Branches and rain must be kept off the batteries and the front of the engine on a slope mower. The cover lies on two guard hoops, each 20 mm wide with centre lines 572 mm apart. Take the hoops' centre as datum: their outer radius is 500 mm, and they end in vertical posts whose front faces lie 380 mm ahead. Threads for M5 screws sit in each hoop at 18° and 41° ahead of the crown, and in each post at heights 202 and 287 mm; their flat heads stand 1 mm proud. The cover also carries two headlamps at height 257 mm, 170 mm either side of the middle, each with two M5 screws 68 mm apart and a cable behind. The battery tray's top edge is at height 97 mm. 300 a year.

One sheet can follow hoops and posts without a seam. I use 1.5 mm DC01, laser cut, rolled to 501 mm inside radius so that it rests on the screw seats, then bent down into a flat front. The front ends at height 102 mm, just above the tray.

The rear edge is 592 mm wide and free, so a 28 mm lip is folded down to stiffen it; the lip is notched to hang between the hoops with 4 mm a side. Eight holes of 6.6 mm for M5 screws allow for the scatter of welded hoops. Each lamp has two 5.5 mm holes and a 12 mm hole for its cable. At 300 a year, rolling and folding need no press tool.

The model, in CadQuery:

```python
"""Hood. x is forward, y left, z up; the hoops' centre lies at x = -35, z = 198."""

import math
import cadquery as cq

SIDES = (-1, 1)
CLEAR = {3: 3.4, 4: 4.5, 5: 5.5, 6: 6.6, 8: 9, 10: 11, 12: 13}  # clearance holes
FRAME_Y, SIDE_T = 300, 4  # outer face and thickness of the chassis's side plates; the hoops stand against their inner faces
INSIDE_Y = FRAME_Y - SIDE_T
FRONT_X = 345
HOOP_W = 20
HOOP_Y = INSIDE_Y - HOOP_W / 2
ARCH_X, ARCH_Z, ARCH_R = -35, 198, 500
HOOD_T, HOOD_BEND, HOOD_GAP, HOOD_LIP, HOOD_FLAT, HOOD_Z = 1.5, 3, 1, 28, 20, 300
HOOD_START = 15  # degrees ahead of the crown
HOOD_SCREW_ANGLES = (18, 41)
HOOD_SCREW_Z = (400, 485)
LAMP_Y, LAMP_Z, LAMP_SCREW = 170, 455, 34


def leaning(length, degrees):
    """In the side view (x, z): from upright, toward the front."""
    return cq.Vector(length * math.sin(math.radians(degrees)), length * math.cos(math.radians(degrees)))


def on_arch(angle, above=0.0):
    """A workplane square to the arch, with its x along the hood's width."""
    point, axis = centre + leaning(ARCH_R + above, angle), leaning(1, angle)
    return cq.Workplane(cq.Plane(origin=(point.x, 0, point.y), xDir=(0, 1, 0), normal=(axis.x, 0, axis.y)))


radius, front = ARCH_R + HOOD_GAP, FRONT_X + HOOD_GAP
end = math.degrees(math.asin((front - HOOD_FLAT - ARCH_X) / radius))
centre = cq.Vector(ARCH_X, ARCH_Z)
eave = centre + leaning(radius, HOOD_START) - leaning(HOOD_FLAT + HOOD_BEND, HOOD_START + 90)
lip = eave - leaning(HOOD_LIP, HOOD_START)
lip_outside = lip - leaning(HOOD_T, HOOD_START + 90)
brow = centre + leaning(radius, end) + leaning(HOOD_FLAT / math.cos(math.radians(end)), end + 90)
brow_reach = HOOD_BEND * math.tan(math.radians(90 - end) / 2)

# centre, inside radius, first and last angle of each bend, from the lip to the front
bends = [
    (eave + leaning(HOOD_BEND, HOOD_START + 90) - leaning(HOOD_BEND, HOOD_START), HOOD_BEND, HOOD_START - 90, HOOD_START),
    (centre, radius, HOOD_START, end),
    (brow - leaning(brow_reach, end + 90) - leaning(HOOD_BEND, end), HOOD_BEND, end, 90),
]

section = cq.Workplane("XZ").moveTo(lip.x, lip.y)
for c, r, a, b in bends:
    start = c + leaning(r, a)
    section = section.lineTo(start.x, start.y).threePointArc(c + leaning(r, (a + b) / 2), c + leaning(r, b))
section = section.lineTo(front, HOOD_Z).lineTo(front + HOOD_T, HOOD_Z)
for c, r, a, b in reversed(bends):
    start = c + leaning(r + HOOD_T, b)
    section = section.lineTo(start.x, start.y).threePointArc(
        c + leaning(r + HOOD_T, (a + b) / 2), c + leaning(r + HOOD_T, a)
    )
hood = section.lineTo(lip_outside.x, lip_outside.y).close().extrude(INSIDE_Y, both=True)

# the lip hangs between the hoops
hood = hood.cut(
    on_arch(HOOD_START, 10)
    .pushPoints([(s * HOOP_Y, HOOD_FLAT + 6) for s in SIDES])
    .rect(HOOP_W + 8, 20)
    .extrude(-HOOD_LIP - 20)
)

# hood screws
for angle in HOOD_SCREW_ANGLES:
    hood = (
        hood.copyWorkplane(on_arch(angle, HOOD_GAP + HOOD_T))
        .pushPoints([(s * HOOP_Y, 0) for s in SIDES])
        .hole(CLEAR[6], 4)
    )
face = cq.Workplane("YZ", origin=(front + HOOD_T, 0, 0))
hood = (
    hood.copyWorkplane(face)
    .pushPoints([(s * HOOP_Y, z) for s in SIDES for z in HOOD_SCREW_Z])
    .hole(CLEAR[6], 4)
)

# lamps: screws and cable
hood = (
    hood.copyWorkplane(face)
    .pushPoints([(s * LAMP_Y + u, LAMP_Z) for s in SIDES for u in (-LAMP_SCREW, LAMP_SCREW)])
    .hole(CLEAR[5], 4)
)
hood = hood.copyWorkplane(face).pushPoints([(s * LAMP_Y, LAMP_Z) for s in SIDES]).hole(2 * 6, 4)

result = hood
```
